Design the pinion through which a servo motor drives a robot's gearbox in oil, at up to 3,000 rpm, for 3,000 motors a year. The gearbox wheel fixes the teeth: normal module 1.25, 11 teeth, 20° pressure angle, 20° left-hand helix, profile shift +0.3, 20 mm long and starting at the end face of the motor shaft, which is the datum; the shaft is 22 mm across, with a 12 mm bore 23 mm deep whose mouth is opened by 1 mm all round, and a 4 mm spring pin crosses one wall 17 mm behind the face. Peak torque is 15 N·m either way, which puts 2,200 N across the teeth and 750 N along the axis, and tilts the shaft by 3.7 mrad.

Eleven small teeth under reversing load need a hard skin on a tough core, so the pinion is 16MnCr5, hobbed, case-hardened, and ground on flanks and stem.

The root circle is only 12.3 mm, which leaves no room for a bore. A solid stem 22 mm long goes into the shaft instead. At 12.035 mm it is just thinner than the root circle, so the hob runs out over it, and it grips the bore by 0.035 mm. At a friction of 0.1 that holds about 94 N·m against 15. A 1 mm radius eases the corner under the teeth, where the gear force bends the stem to 130 MPa nominal. The pin's hole is near the stem's far end, where it bends little.

Over half the tooth length the tilt amounts to 3.7 mrad × 10 mm = 0.037 mm, so each flank falls away by 0.035 mm toward both ends. A centre hole in the tip supports the piece for grinding.

The model, in CadQuery:

```python
"""Pinion. The stem is thinner than the root circle, so that the hob runs out over it."""

from math import acos, cos, degrees, hypot, pi, radians, sin, tan
import cadquery as cq

LEAD_IN = 0.5
DRILL_POINT = 140
MODULE, TEETH, HELIX, SHIFT, BACKLASH, PRESSURE_ANGLE = 1.25, 11, -20, 0.3, 0.08, 20  # left hand
CROWN = 0.035  # each flank falls away so far toward both ends, since the shaft tilts 3.7 mrad at peak torque
PINION_AT, TEETH_L, TIP_CHAMFER, TIP_CENTRE = 63, 20, 1, (6.5, 2.5, 7)  # centre hole: mouth, pilot, depth
PITCH_D = MODULE * TEETH / cos(radians(HELIX))
TIP_D = PITCH_D + 2 * MODULE * (1 + SHIFT)
ROOT_D = TIP_D - 4.5 * MODULE
STEM_D, STEM_L, STEM_GRIP, STEM_ROOT_R = 12, 22, 0.035, 1
PIN_D, PIN_L, PIN_AT, PIN_SUNK_IN = 4, 12, 46, 0.5  # locks the stem near its end, where it hardly bends
SHANK_D = 22


def polar(radius, angle):
    return radius * cos(radians(angle)), radius * sin(radians(angle))


def lean(depth, angle):
    return depth * tan(radians(angle))


def pin_hole():
    """Through one wall of the shank and into the stem, from +X, about z = 0."""
    floor, r = SHANK_D / 2 - PIN_SUNK_IN - PIN_L - 1, PIN_D / 2
    return (
        cq.Workplane("XY")
        .polyline([(SHANK_D, 0), (SHANK_D, r), (floor, r), (floor - lean(r, 31), 0)])
        .close()
        .revolve(360, (0, 0, 0), (1, 0, 0))
    )


def tooth_gap(ease):
    """The gap between two teeth in the transverse plane, about +X, with both flanks eased by so much."""
    involute = lambda angle: tan(angle) - angle
    transverse = acos(1 / hypot(1, tan(radians(PRESSURE_ANGLE)) / cos(radians(HELIX))))
    base = PITCH_D / 2 * cos(transverse)
    tooth = (pi / 2 + 2 * SHIFT * tan(radians(PRESSURE_ANGLE))) / TEETH - (BACKLASH + 2 * ease) / PITCH_D + involute(transverse)
    radii = [base + (TIP_D / 2 + 0.2 - base) * (k / 6) ** 1.5 for k in range(7)]
    angles = [degrees(pi / TEETH - tooth + involute(acos(base / r))) for r in radii]
    lower, upper = ([polar(r, side * a) for r, a in zip(radii, angles)] for side in (-1, 1))
    return (
        cq.Workplane("XY")
        .moveTo(*polar(ROOT_D / 2 + 0.4, -angles[0]))
        .lineTo(*lower[0])
        .spline(lower[1:], includeCurrent=True)
        .threePointArc((radii[-1], 0), upper[-1])
        .spline(upper[-2::-1], includeCurrent=True)
        .lineTo(*polar(ROOT_D / 2 + 0.4, angles[0]))
        .threePointArc((ROOT_D / 2, 0), polar(ROOT_D / 2 + 0.4, -angles[0]))
        .close()
        .val()
    )


stem, tip, c = (STEM_D + STEM_GRIP) / 2, TIP_D / 2, TIP_CHAMFER
mouth, pilot, depth = TIP_CENTRE[0] / 2, TIP_CENTRE[1] / 2, TIP_CENTRE[2]

# Stem, gear blank and centre hole as (radius, z); the teeth begin at z = 0
blank = (
    cq.Workplane("XZ")
    .moveTo(0, -STEM_L)
    .lineTo(stem - LEAD_IN, -STEM_L)
    .lineTo(stem, 1 - STEM_L)
    .lineTo(stem, -STEM_ROOT_R)
    .tangentArcPoint((STEM_ROOT_R, STEM_ROOT_R))
    .lineTo(tip, 0)
    .lineTo(tip, TEETH_L - c)
    .lineTo(tip - c, TEETH_L)
    .lineTo(mouth, TEETH_L)
    .lineTo(pilot, TEETH_L - lean(mouth - pilot, 60))
    .lineTo(pilot, TEETH_L - depth)
    .lineTo(0, TEETH_L - depth - lean(pilot, 90 - DRILL_POINT / 2))
    .close()
    .revolve(360, (0, 0, 0), (0, 1, 0))
)

levels = [-2 + (TEETH_L + 4) * k / 6 for k in range(7)]
gap = cq.Solid.makeLoft(
    [
        tooth_gap(CROWN * (2 * z / TEETH_L - 1) ** 2).moved(
            cq.Location((0, 0, z), (0, 0, 1), degrees(lean(z, HELIX) / (PITCH_D / 2)))
        )
        for z in levels
    ]
)
gaps = [gap.rotate((0, 0, 0), (0, 0, 1), (k + 0.5) * 360 / TEETH) for k in range(TEETH)]

pinion = (
    blank
    .cut(cq.Workplane("XY").newObject(gaps))
    .cut(pin_hole().translate((0, 0, PIN_AT - PINION_AT)))
)

result = pinion
```
